- Closes the rear of a truck's tiller arm, a narrow upright box that holds a gas spring.
- Datum: the arm's hinge axis; x forward, z up.
- Two side plates, inner faces 53.9 apart, with straight rear edges at x = -34 that run up to z = 221.
- A 3 mm front plate already joins them, 54 to 75 ahead of those edges.
- The handle's spigot fills the top of the box, from x = -31.6 forward.
- Fixed hinge lugs stand between the side plates, up to z = 20; the arm folds forward by 90 degrees round them.
- Load: 300 N on one grip, 180 off centre, which twists the arm with 54 N m.
- One a truck: 300 a year.

Without a back the arm is an open channel, and 54 N m would twist it by about 4 degrees over this height. Closed, it is a box, and the shear in a 1.9 mm back is only about 4 MPa. So thin DC01 is enough, and it leaves half a millimetre to the handle's spigot.

The piece is a plain rectangle, 53.9 x 180, laser-cut and welded between the side plates, flush with their rear edges. It ends 1 mm below their top. Its lower edge stops 40 above the hinge, 20 clear of the lugs with the arm upright; as the arm folds, the panel swings away over them. The opening below it also leaves a way in to the hinge.

The part in CadQuery (millimetres):

```python
"""Tiller back. Here x = 0 is the tiller's swivel axis and z = 0 the floor; the arm's hinge axis lies at x = 130, z = 795."""

import cadquery as cq

T2 = 1.9
T3 = 3.04
ARM_Y = 30
ARM_BACK = 96
ARM_Z = (821, 1016)

z0, z1 = ARM_Z[0] + 14, ARM_Z[1] - 1

result = (
    cq.Workplane("XY", origin=(ARM_BACK, 0, z0))
    .box(T2, 2 * (ARM_Y - T3), z1 - z0, centered=(False, True, False))
)
```
